A hollow shaft links the motor of a robot joint to its strain wave gear. A 19.05 mm tube runs through it and turns separately. The shaft sees 2,500 rpm and 5.2 N m at peak, with thrust from the gear both ways.

What sits on it, in mm from the gear end:
- Wave generator: 24.5 bore with a flat 0.6 deep, 0 to 14
- Lip seal for a 25 shaft, 17.5 to 21.5
- Front bearing 6805, 24 to 31, which takes all the thrust; its inner ring is 28.8 across, with a shield outside that
- Rotor: 28 bore, 33 to 67
- Rear bearing 6805, 75.5 to 82.5
- Brake hub: 24.54 bore with the same flat, 85 to 95.5
- Encoder ring: 23 bore, from 97.5, on a shim of about 0.8

There is grease at the gear end and dry air behind the seal.

Bearings, gear and encoder must run true to each other, and a lip seal rubs on the surface. I turn the shaft from 42CrMo4, harden it, and grind the seal's track and the seats of generator, bearings and encoder in one holding.

The bore is 20.5 mm, which leaves 0.7 mm round the inner tube. Walls get thin, 1.4 mm at the flats, but the stress stays low: 5.2 N m / (2 × 394 mm² × 1.4 mm) = 4.7 MPa.

The front bearing sits between a snap-ring groove and a shoulder, so it holds the shaft both ways. That shoulder is 27.96 mm across for its first 0.5 mm and touches only the inner ring. The 32 mm collar that stops the rotor comes after it, clear of the shield.

The generator's seat has two steps: 24.46 mm for bonding, then 24.505 mm to centre it. Flats drive generator and brake hub. The encoder's seat is a 22.98 mm step with a shoulder for the shim.

CAD program (build123d, mm):

```python
"""Large motor shaft. Its gear end, from which the brief measures, is at z = 42; z rises toward the encoder."""

import math
from types import SimpleNamespace as Sizes
from build123d import *

SEAM_GAP = 0.5  # between a housing and the link that its joint turns
PLAY = 0.04
PRESS = 0.005  # on diameter: the ground k5 seats of the motor bearings' inner rings and of the wave generators
FLOAT = 0.02  # on diameter: the encoder ring's play on its seat
BAND_LAND = 0.75
OUTER_RING_Z = -1.5
CAP_SPIGOT = 7
NOSE = 0.9
LEDGE_GAP = 0.6
SNAP_GROOVE = 1.1
SNAP_DEPTH = 0.4
SNAP_LAND = 1.4
COIL_GAP = 1.5
TAPPED_FLOOR = 5  # of a motor case whose posts and heat sink are screwed on over the coil's end
BOARD_T, READ_GAP = 1.6, 0.4
SHIM = 0.8  # under each encoder ring: picked after gauging down from the posts' tops, which brings the read gap within 0.15
READ_HEAD_H = 2.6
BUSH_T = 0.6
ARM_SET = Sizes(
    name="Arm", tube_d=19.05, tube_bore=16, shaft_bore=20.5, shaft_end=24.5, flat=0.6, rotor_seat=28, collar=32, seal_d=40, seal_w=4,
    bearing="6805", bearing_bore=25, bearing_d=37, bearing_w=7, inner_ring_d=28.8, outer_ring_bore=32.7, lip_bore=33.5, wave_bore=30.5, hub_d=43,
    brake_d=62, brake_h=16, brake_flange_t=3, brake_hub=31, post_r=37, post_h=25,
    ring_h=8, motor_ring_d=50, motor_ring_bore=23, output_ring_d=35, output_ring_bore=17.6, board_d=84, board_bore=20, board_flat=34,
    lead_r=35.5, brake_plug_r=35.5, lead_hole=7, lead_d=2, bus_d=5, bus_at=(-4, 25), signal_at=(2, 35), bus_plug=(19, 9.6, 7.4, 6.9), motor_plug=(7.4, 18.6, 17, 15.9),
)


def joint_size(**sizes):
    """A joint's sizes, and the stations along its axis that follow from them."""
    j = Sizes(**sizes)
    k = j.set
    j.r, j.rear_r = j.d / 2, j.rear_d / 2
    j.spigot_r = j.r - j.socket_wall
    j.nose_r, j.tube_collar = j.spigot_r - NOSE, j.roller_bore + 4
    j.rim_r, j.seal_r, j.cup_r = j.spigot_r - 3.5, j.spigot_r + 0.5, j.roller_d / 2 + 1.5
    j.ledge_r = j.roller_d / 2 + LEDGE_GAP
    j.seam_z = BAND_LAND + j.band_w / 2
    j.z_spigot = -SEAM_GAP - j.socket
    j.z_hub = j.z_spigot - j.hub
    j.z_roller = j.z_spigot + j.plate - 1
    j.z_flex = j.z_roller + j.roller_w
    j.z_pilot = j.z_flex + j.boss_t - 0.5
    j.z_mount = j.z_flex - 2
    j.z_ledge = j.z_mount + j.mount_t
    j.z_spline = j.z_flex + j.cup
    j.z_plate = j.z_spline + j.spline_w
    j.z_case = j.z_plate + j.plate_t
    j.z_stack_pin = (j.z_spline + j.z_case - j.stack_pin_l) / 2
    j.z_seal = j.z_plate + j.pilot_h + 0.5
    j.z_front_bearing = j.z_seal + k.seal_w + SNAP_LAND + SNAP_GROOVE
    j.z_stack = j.z_front_bearing + k.bearing_w + 2
    j.z_web = j.z_stack - j.coil - COIL_GAP
    j.z_stack_end = j.z_stack + j.stack
    j.z_floor = j.z_stack_end + j.coil + COIL_GAP
    j.z_brake = j.z_floor + j.floor
    j.z_board = j.z_brake + k.brake_flange_t + k.post_h
    j.z_rings = j.z_board - READ_HEAD_H - READ_GAP - k.ring_h
    j.z_output_ring = j.z_rings + k.ring_h / 2
    j.z_shaft, j.z_shaft_end = j.z_spline, j.z_output_ring - 1
    j.z_tube_end = j.z_board + BOARD_T + BUSH_T
    j.z_cap = j.neck + j.r + 4
    j.z_rear = j.z_cap + CAP_SPIGOT
    j.cap_h = j.neck + j.back - j.z_cap
    j.stack_thread = OUTER_RING_Z + j.stack_screw_l - j.z_case + 1.5
    return j


LARGE = joint_size(  # J1 and J2
    name="Large", set=ARM_SET, d=140, swell=3, rear_d=138, neck=92, branch=88, back=88, cap_round=6, cap_screws=4,
    socket=16, socket_wall=5, band_w=12.5, seam_screw=5, seam_screws=10,
    # inside
    plate=6, hub=3, output_screw=6, output_screw_l=18, output_screws=8, output_r=33,
    roller_bore=26, roller_split=78, roller_d=112, roller_w=25.5, roller=8,
    mount_t=6, ledge=10, mount_screw=4, mount_screw_l=16, mount_screws=12, mount_r=61,
    gear=32, spline_d=110, spline_w=14, pilot_d=90, pilot_h=3, pilot_cord=1, flex_d=82, cup=28, boss_d=53, boss_t=5,
    flex_screw=8, flex_screw_l=16, flex_screws=8, flex_r=20, pin=5, pin_l=10,
    stack_screw=5, stack_screw_l=75, stack_screws=12, stack_r=50, stack_pin_l=30, plate_t=7.5, case_flange=18,
    stator_d=85, stator_bore=56, stack=34, coil=7, floor=TAPPED_FLOOR,
)


def broken(profile):
    """The corners (r, z) of a profile; a third number chamfers that corner."""
    corners = []
    for before, here, after in zip(profile[-1:] + profile[:-1], profile, profile[1:] + profile[:1]):
        if len(here) == 2:
            corners.append(here)
            continue
        for other in (before, after):
            step = here[2] / math.dist(here[:2], other[:2])
            corners.append((here[0] + (other[0] - here[0]) * step, here[1] + (other[1] - here[1]) * step))
    return corners


def section(profile):
    """The half section of a round piece, to be revolved about z."""
    with BuildSketch(Plane.XZ) as sketch:
        with BuildLine():
            Polyline(*broken(profile), close=True)
        make_face()
    return sketch.sketch


def cut_groove(d, z0, z1, open_to):
    """A groove whose floor has the diameter d, and which is open as far as the radius open_to."""
    revolve(section([(d / 2, z0), (open_to, z0), (open_to, z1), (d / 2, z1)]), Axis.Z, mode=Mode.SUBTRACT)


def cut_flat(k, z0, z1):
    """The flat on a motor shaft's end."""
    with Locations((k.shaft_end / 2 - k.flat, 0, z0)):
        Box(2 * k.flat, k.shaft_end, z1 - z0, align=(Align.MIN, Align.CENTER, Align.MIN), mode=Mode.SUBTRACT)


def snap_grooves(j):
    """Ahead of the front bearing, in the shaft and in the plate: diameter, from and to."""
    return [(d, j.z_front_bearing - SNAP_GROOVE, j.z_front_bearing) for d in (j.set.bearing_bore - 2 * SNAP_DEPTH, j.set.bearing_d + 2 * SNAP_DEPTH)]


def shaft_seats(j):
    """From and to, for the front bearing's seat with the seal's track, and for the rear bearing's."""
    return (j.z_seal - 0.5, j.z_front_bearing + j.set.bearing_w), (j.z_floor, j.z_floor + j.set.bearing_w + 0.5)


def generator_seats(j):
    """Diameter, from and to: the wave generator is bonded on the first, and centred by the second, a k5 seat in its ground H6 bore."""
    middle = j.z_shaft + j.spline_w / 2
    return (j.set.shaft_end - PLAY, j.z_shaft, middle), (j.set.shaft_end + PRESS, middle, shaft_seats(j)[0][0])


def motor_shaft_profile(j, stock=0.0):
    k = j.set
    (a, b), (c, d) = shaft_seats(j)
    bore, end, seat, rotor = k.shaft_bore / 2, k.shaft_end / 2, (k.bearing_bore + PRESS) / 2 + stock, (k.rotor_seat - PLAY) / 2
    ring, shoulder = (k.motor_ring_bore - FLOAT) / 2 + stock, j.z_rings - SHIM
    tip, *nose = ((size / 2 + stock, z) for size, *ends in generator_seats(j) for z in ends)
    return [(bore, j.z_shaft), (*tip, 0.3 + stock), *nose, (seat, a + 0.4), (seat, b), (rotor, b), (rotor, b + 0.5), (k.collar / 2, b + 0.5, 0.3),
            (k.collar / 2, j.z_stack, 0.3), (rotor, j.z_stack), (rotor, c, 0.3), (seat, c), (seat, d - 0.4), (end, d),
            (end, shoulder), (ring, shoulder), (ring, j.z_shaft_end, 0.3 + stock), (bore, j.z_shaft_end)]


def shaft_flats(j):
    return (j.z_shaft, j.z_plate), (shaft_seats(j)[1][1] + 1, j.z_rings - SHIM)


j = LARGE

with BuildPart() as shaft:
    revolve(section(motor_shaft_profile(j)), Axis.Z)
    cut_groove(*snap_grooves(j)[0], j.r)
    for z0, z1 in shaft_flats(j):
        cut_flat(j.set, z0, z1)

result = shaft.part
```
